Design the piece that joins a track sprocket to its gearbox shaft on a small tracked mower. Distances run outward along the shaft from the big end of its taper.

Shaft: 24 mm at 0, tapering 1:10 until 42 mm, then an M16 thread with a nut and a 30 mm washer. An 8 mm wide key lies parallel to the axis, its top 14 mm from it.

Sprocket: 12 mm plate, middle plane at 14 mm, bore 44.3 mm, four 9 mm holes on a 68 mm circle. It wears, and a new one must fit without replacing this piece.

Loads: 118 N m peak either way, and 1,500 N across the shaft at the sprocket. Mud gets everywhere. Quantity: 800 a year.

The sprocket wears first, so it is bolted to a flange, and a new one goes onto the same hub. It sits on the gearbox side of the flange, so both come off the taper together for the change. The hub is turned from C45 bar, since every surface but the keyway and threads is round; the keyway is broached, and the hub blackened.

A 44 mm spigot centres the sprocket, and a 90 mm flange, 8 mm thick, begins at 20 mm, which puts the sprocket's middle at 14 mm. The 1,500 N thus falls over the taper, not beyond it. Four M8 threads in the flange each carry 118 / (4 × 0.034) = 868 N at peak.

The hub is 44 mm long, 2 mm more than the taper, so the washer bears on the hub and the nut can draw it tight. The outer neck is 42 mm across: it seats the washer and leaves 6.7 mm of wall over the keyway, which is cut 14.3 mm from the axis to clear the key.

CAD program (CadQuery, mm):

```python
"""Sprocket hub."""

import cadquery as cq

LEAD = 0.5
FLANGE_D, FLANGE_T, FLANGE_PCD, SPIGOT_D, SPIGOT_L, NECK_D, NECK_L = 90, 8, 68, 44, 20, 42, 16
SEAL = (24, 40, 7)
OUTPUT_D = SEAL[0]
OUTPUT_TAPER = 0.1
SPROCKET_HUB_L = SPIGOT_L + FLANGE_T + NECK_L
OUTPUT_KEY = (8, 7, 32, 5, 2.3)


def turned(*profile):
    """The half section through points (diameter, z), revolved about z."""
    points = [(d / 2, z) for d, z in profile]
    return cq.Workplane("XZ").polyline(points).close().revolve(360, (0, 0, 0), (0, 1, 0))


def taper_at(depth):
    """The diameter of the output shaft's taper, so far into the sprocket's hub."""
    return OUTPUT_D - OUTPUT_TAPER * depth


top, rim = SPROCKET_HUB_L, SPIGOT_L + FLANGE_T
hub = turned(
    (OUTPUT_D + 2 * LEAD, 0),
    (SPIGOT_D - 2 * LEAD, 0),
    (SPIGOT_D, LEAD),
    (SPIGOT_D, SPIGOT_L),
    (FLANGE_D, SPIGOT_L),
    (FLANGE_D, rim - LEAD),
    (FLANGE_D - 2 * LEAD, rim),
    (NECK_D, rim),
    (NECK_D, top - LEAD),
    (NECK_D - 2 * LEAD, top),
    (taper_at(top), top),
    (taper_at(LEAD), LEAD),
)

keyway = cq.Workplane("XY").box(
    OUTPUT_D / 2 + OUTPUT_KEY[4], OUTPUT_KEY[0], top, centered=(False, True, False)
)
bolt_holes = (
    cq.Workplane("XY", origin=(0, 0, SPIGOT_L))
    .polarArray(FLANGE_PCD / 2, 45, 360, 4)
    .circle(8 / 2)  # M8
    .extrude(FLANGE_T)
)

result = hub.cut(keyway).cut(bolt_holes)
```
